Two inductive sensors find a servo's home by this piece, which rides past them on a machine part. Datum: midway between the part's two holes for M5 screws, which are 20 apart along the motion x; z up. The screws come from behind, through the part.

At home the sensors look straight at the part:

- M18, 8 mm range, axis at x 14, z 2, its face 11.5 from the part's surface. It must signal from at least 25 mm ahead, with the piece arriving from the +x side.
- M12, 6 mm range, axis at x −0.5, z −30, its face 9.5 from the surface. It marks home itself, so it should switch over as short a path as possible. On a narrow edge it senses surely up to 1.9.

Nothing touches the piece in use. It is splashed with milk and wiped daily. 50 a year.

One flat piece serves both sensors: a head with a stem below. At 8 thick it leaves gaps of 3.5 to the M18 and 1.5 to the M12, inside the 1.9.

The head is 36 wide. Half of that plus the sensor's offset of 14 starts the early signal about 32 mm ahead. For a short switching path the stem, 7 wide, is cut back 5 deep on both sides and leaves a blade 2 wide. The blade is 28 long, so it covers the M12's face with room above and below.

The steel must be magnetic and bear wiping. Ferritic stainless 430 does both, where austenitic grades would shorten the sensing range.

The outline is laser cut, which needs no tool at 50 a year, and then the blade is milled. Both holes are tapped M5 right through, so the screws come from behind and no heads face the sensors. Tumbled and passivated.

The model, in build123d:

```python
"""Target. Lies flat, with the face toward the sensors on top and the stem along -y.

The origin is the middle of the head's upper edge, on the back. The brief's datum lies at (0, -14, 0), and its z is y here.
"""

from collections import namedtuple
from build123d import *

Thread = namedtuple("Thread", "d pitch clear")
M5 = Thread(5, 0.8, 5.5)
LEAD_IN = 0.3  # chamfer at the mouth of every seat and tapped hole
FLANGE_SPAN = 60
FLANGE_BAR = 32
FLANGE_TONGUE = 30
FLANGE_R = 5
FLANGE_INSIDE_R = 2
KNOB_A = 35
KNOB_CHAMFER = 2.3
KNOB_R = 0.5
ARM_L = 128
ARM_W = 40
ARM_R = 10
TARGET_L, TARGET_T, TARGET_HEAD_H, STEM_W = 60, 8, 28, 7
TARGET_HEAD_W, TARGET_HOLE_X, TARGET_INSIDE_R = 36, 10, 1
BLADE_W, BLADE_H, BLADE_L, BLADE_ROOT_R = 2, 5, 28, 0.5  # the narrow edge that switches the small sensor
BLADE_END_R = 2
UP = (0, 0, 1)
SIDES = (-1, 1)
TARGET_HOLES = [(i * TARGET_HOLE_X, -TARGET_HEAD_H / 2, TARGET_T) for i in SIDES]
FLANGE_HALF = [(FLANGE_TONGUE / 2, -FLANGE_SPAN / 2, FLANGE_R), (FLANGE_TONGUE / 2, -FLANGE_BAR / 2, FLANGE_INSIDE_R), (FLANGE_SPAN / 2, -FLANGE_BAR / 2, FLANGE_R),
               (FLANGE_SPAN / 2, FLANGE_BAR / 2, FLANGE_R), (FLANGE_TONGUE / 2, FLANGE_BAR / 2, FLANGE_INSIDE_R), (FLANGE_TONGUE / 2, FLANGE_SPAN / 2, FLANGE_R)]
KNOB_FLAT = KNOB_A - 2 * KNOB_CHAMFER
KNOB_HALF = [(KNOB_FLAT / 2, -KNOB_A / 2, KNOB_R), (KNOB_A / 2, -KNOB_FLAT / 2, KNOB_R), (KNOB_A / 2, KNOB_FLAT / 2, KNOB_R), (KNOB_FLAT / 2, KNOB_A / 2, KNOB_R)]
TARGET_HALF = [(STEM_W / 2, -TARGET_L, 0), (STEM_W / 2, -TARGET_HEAD_H, TARGET_INSIDE_R), (TARGET_HEAD_W / 2, -TARGET_HEAD_H, 0), (TARGET_HEAD_W / 2, 0, 0)]
ARM_HALF = [(ARM_W / 2, -ARM_L, ARM_R), (ARM_W / 2, 0, 0)]
FLANGE_OUTLINE, KNOB_OUTLINE, TARGET_OUTLINE, ARM_OUTLINE = (half + [(-u, v, r) for u, v, r in reversed(half)]
                                                             for half in (FLANGE_HALF, KNOB_HALF, TARGET_HALF, ARM_HALF))


def facing(way, points):
    """Places for holes in a face that looks that way."""
    return Locations(*[Plane(p, z_dir=way).location for p in points])


def seat(d, depth):
    """A hole with a lead-in."""
    CounterSinkHole(d / 2, d / 2 + LEAD_IN, depth, 90)


def rounded(corners, plane):
    """A sketch from corners (u, v, radius)."""
    with BuildSketch(plane) as sketch:
        Polygon(*[c[:2] for c in corners], align=None)
        for u, v, r in corners:
            if r:
                fillet(sketch.vertices().sort_by_distance((u, v, 0))[0], r)
    return sketch.sketch


with BuildPart() as rebate:
    with BuildSketch(Plane.XY.offset(TARGET_T - BLADE_H)):
        RectangleRounded(STEM_W, 2 * BLADE_L, BLADE_END_R)
    extrude(amount=BLADE_H)
    fillet(rebate.edges().group_by(Axis.Z)[0], BLADE_ROOT_R)
with BuildPart() as target:
    extrude(rounded(TARGET_OUTLINE, Plane.XY), amount=TARGET_T)
    with Locations(*[(i * (BLADE_W + STEM_W) / 2, -TARGET_L) for i in SIDES]):
        add(rebate.part, mode=Mode.SUBTRACT)
    with facing(UP, TARGET_HOLES):
        seat(M5.d, TARGET_T)  # for the machine's screws

result = target.part
```
